A crystal growth furnace stands on four hollow legs. Each leg ends a little above its foot plate, and this part passes the load across that gap.

- Above: leg of 100 x 100 x 5 box section in mild steel, outer corners of radius 10. Its open end has to be closed.
- Below: steel foot plate 170 x 170, centred on the leg. Its top lies 15 mm under the leg's end.
- Two M16 screw heads, 24 across, stand on the foot plate at (68, 68) and (-68, 68) from the leg's axis. They must stay free for a key from above.
- Load: with the chamber swung out, 310 kg hang 420 mm in front of the front feet and 1,180 kg stand 375 mm behind them. With feet 750 mm apart, the front pair carries 1,070 kg. Uneven levelling may put all of it, 10.5 kN, on one leg.
- Nothing may stand out past the leg's faces.
- Indoors, painted with the frame; 80 a year.

The job is a short compression piece that also closes a tube, so a flat plate is enough. It is cut from 15 mm S235, the height of the gap, and welds readily to leg and foot plate.

I make it 96 mm square, 4 mm less than the leg. That leaves a 2 mm ledge under the leg on every side, where the weld can lie without standing out past the leg's faces. The corners have a radius of 8 mm, which is the leg's 10 less the same 2 mm, so the ledge runs evenly round them.

Of the leg's 5 mm wall, 3 mm still bear on the block. That ring measures about 1,080 mm², so 10.5 kN press on it with 10 MPa, far below the yield of S235.

The block ends 48 mm from the axis and the screw heads begin at 56 mm, so they stay free. It needs no holes: the foot plate takes the screws.

CAD program (CadQuery, mm):

```python
"""Foot block."""

import cadquery as cq

BOX = 100
FOOT_T = 15

result = (
    cq.Workplane("XY")
    .box(BOX - 4, BOX - 4, FOOT_T, centered=(True, True, False))
    .edges("|Z")
    .fillet(8)
)
```
